- Drives the last reducer in a robot's tool head. Depths are from the lower face of the bearing above it.
- Shaft: 10 mm, with a 3 mm key. It ends 13.5 mm down, and a groove for a 1 mm clip starts 11 mm down.
- Mating gear: module 1, 72 teeth, 20° pressure angle, 54.5 mm away, teeth from 2.5 to 12 mm down, each thinned by 0.06 mm.
- From 12 mm down, the reducer's hub turns under the pinion's edge.
- The nearest housing wall beside the teeth is 21 mm from the shaft's axis. Above the teeth the housing reaches to 1 mm down, with a 19 mm hole round the shaft.
- The shaft is already in place; the pinion goes on from below, where no tool reaches it from the side.
- 1 N m peak, reversing, 6,000 rpm, in oil. Hardened flanks stay unground.
- 400 a year.

Twice 54.5 less 72 gives 37 teeth at module 1. The tip diameter is 39 mm, which leaves 1.5 mm to the wall.

One newton metre makes only 54 N at the teeth, so strength is no issue. Wear at 6,000 rpm is. I hob the gear in 16MnCr5, case-harden it and grind the bore. Each tooth is thinned by 0.06 mm, so the unground pair keeps 0.12 mm of play.

Height is the tight dimension. The teeth run from 2 to 11 mm down, which is 9 mm of width and stays 1 mm above the turning hub. A collar 15 mm across and 1.5 mm long passes through the 19 mm hole and fills most of the gap to the bearing. The pinion can rise only 0.5 mm, so the teeth stay at least 0.5 mm below the housing.

No set screw could be reached here. The bore has a broached keyway and slides on from below, and the shaft's clip closes against the flat lower face.

The part in FreeCAD (millimetres):

```python
"""A6 pinion, drawn about the shaft's axis. z points up, and the lower face of the bearing is at z = -126."""

import FreeCAD as App
import Part
from FreeCAD import Vector
from math import acos, cos, degrees, pi, radians, sin, tan

KEY = {10: (3, 1.4), 12: (4, 1.8), 14: (5, 2.3), 19: (6, 2.8), 28: (8, 3.3)}  # DIN 6885: width, depth in the hub
LEAD_IN = 0.5
THINNING = {1: 0.06, 2: 0.08}

A6_PINION = (1, 37, -137, -128)  # module, teeth, start, end
LOWER_BEARING_Z = -126
MITRE_BORE = 10
A6_PINION_BLANK = (-137, 39, -128, 15, LOWER_BEARING_Z - 0.5)  # stations, with the diameters between them


def polar(radius, angle, z):
    return Vector(radius * cos(radians(angle)), radius * sin(radians(angle)), z)


def half_section(outside, bore):
    """The stepped blank and its bore, with a lead-in on every edge that stands out."""
    start, rim, shoulder, hub, end = outside
    rim, hub, bore = rim / 2, hub / 2, bore / 2
    points = [
        (rim - LEAD_IN, start),
        (rim, start + LEAD_IN),
        (rim, shoulder - LEAD_IN),
        (rim - LEAD_IN, shoulder),
        (hub, shoulder),
        (hub, end - LEAD_IN),
        (hub - LEAD_IN, end),
        (bore + LEAD_IN, end),
        (bore, end - LEAD_IN),
        (bore, start + LEAD_IN),
        (bore + LEAD_IN, start),
    ]
    points.append(points[0])
    return Part.Face(Part.makePolygon([Vector(r, 0, z) for r, z in points]))


def keyway(shaft, start, end):
    width, depth = KEY[shaft]
    return Part.makeBox(shaft / 2 + depth, width, end - start, Vector(0, -width / 2, start))


def flank_angle(module, teeth, radius, thinning):
    """Half the angle that a 20 degree involute tooth spans at this radius."""
    base, involute = module * teeth / 2 * cos(radians(20)), lambda a: tan(a) - a
    return degrees((pi / 2 - thinning / module) / teeth + involute(radians(20)) - involute(acos(min(base / radius, 1))))


def tooth_gaps(module, teeth, start, end):
    """The gaps of a spur gear; a tooth stands on +x."""
    pitch, half = module * teeth / 2, 180 / teeth
    root, base = pitch - 1.25 * module, pitch * cos(radians(20))
    radii = (base, pitch, pitch + 1.25 * module)
    angles = [half - flank_angle(module, teeth, r, THINNING[module]) for r in radii]
    left, right = ([polar(r, half + way * a, start) for r, a in zip(radii, angles)] for way in (1, -1))
    floor = Part.makePolygon([
        right[0],
        polar(root, half - angles[0], start),
        polar(root, half + angles[0], start),
        left[0],
    ])
    gap = Part.Wire([
        Part.Arc(*left).toShape(),
        Part.LineSegment(left[2], right[2]).toShape(),
        Part.Arc(*right[::-1]).toShape(),
        *floor.Edges,
    ])
    tool = Part.Face(gap).extrude(Vector(0, 0, end - start))
    return [tool.rotated(Vector(0, 0, 0), Vector(0, 0, 1), 2 * half * k) for k in range(teeth)]


pinion = half_section(A6_PINION_BLANK, MITRE_BORE).revolve(Vector(0, 0, 0), Vector(0, 0, 1), 360)
# Half a tooth round, the seam of the blank falls in a gap and in the keyway
pinion.rotate(Vector(0, 0, 0), Vector(0, 0, 1), 180 / A6_PINION[1])
pinion = pinion.cut(keyway(MITRE_BORE, A6_PINION_BLANK[0], A6_PINION_BLANK[-1]))
pinion = pinion.cut(tooth_gaps(*A6_PINION))

result = pinion
Part.show(result)
```
